When a motor drive brakes, 114 A at up to 800 V flows between an external resistor's M10 terminal stud and a chopper module. The module's contact is a round post, 14 mm across, clamped by an M6 screw; it stands 132 mm above the stud and 9 mm to its left, with its face level with the stud's seat. The stud sits in a bay 28.9 mm wide, and earthed parts surround the route: a plate 17 mm behind, a side wall 34.5 mm to the right, and 8 mm hexagon spacers centred 32 mm to the left at heights of 85 and 103 mm. Live copper keeps 8 mm from all of them; 2,000 a year.

With both seats level, the bar stays flat and needs no bending: it is laser cut from 3 mm copper, deburred and tinned. At 20 mm wide it carries 114 / 60 = 1.9 A/mm², and in the bay it leaves over 4 mm on each side.

The 9 mm offset is taken in a slanted piece between 43 and 78 mm above the stud. Below it the bar lies square between the bay's walls. Above it the bar runs square over the post, whose 14 mm face it covers fully.

The spacers set the tight spot. Beyond the slant, the bar's left edge is 19 mm from the stud's axis, and the spacers' corners come to 27.4 mm from it at worst, so over 8 mm stays free. The wall on the right is more than 24 mm away. Holes are 10.5 mm for the stud and 6.6 mm for the screw, with 11 mm of bar past the latter's centre.

CAD program (CadQuery, mm):

```python
"""Brake bar."""

import math

import cadquery as cq

CLEAR = {6: 6.6, 10: 10.5}
CHOPPER_X, INVERTER_Z = 120, 350
PITCH_34 = 23
OUTPUT = (CHOPPER_X, INVERTER_Z - PITCH_34)  # brake
BAR = 3
BAR_WIDTH = 20
TERMINAL_Z, POLE, BLOCK_X = 195, 31.5, (-97.5, 0, 97.5)  # each bay takes the 28 palm of a DIN 46235 lug for 95 mm2
BRAKE_X = BLOCK_X[2] + POLE
BAR_END, MOTOR_JOG = TERMINAL_Z - 12, (238, 273)
PAST = 11
RADIUS = 2

# A bar's origin lies under its first hole.
datum = (-BRAKE_X, -TERMINAL_Z, 0)

# The sideways jog has mitred corners.
half = BAR_WIDTH / 2
mitre = half * math.tan(math.atan2(BRAKE_X - OUTPUT[0], MOTOR_JOG[1] - MOTOR_JOG[0]) / 2)
top = OUTPUT[1] + PAST

result = (
    cq.Workplane("XY", origin=datum)
    .polyline([
        (BRAKE_X + half, BAR_END),
        (BRAKE_X + half, MOTOR_JOG[0] + mitre),
        (OUTPUT[0] + half, MOTOR_JOG[1] + mitre),
        (OUTPUT[0] + half, top),
        (OUTPUT[0] - half, top),
        (OUTPUT[0] - half, MOTOR_JOG[1] - mitre),
        (BRAKE_X - half, MOTOR_JOG[0] - mitre),
        (BRAKE_X - half, BAR_END),
    ])
    .close()
    .extrude(BAR)
    .edges("|Z")
    .fillet(RADIUS)
    .faces(">Z")
    .workplane(origin=datum)
    .pushPoints([(BRAKE_X, TERMINAL_Z)])
    .hole(CLEAR[10])
    .pushPoints([OUTPUT])
    .hole(CLEAR[6])
)
```
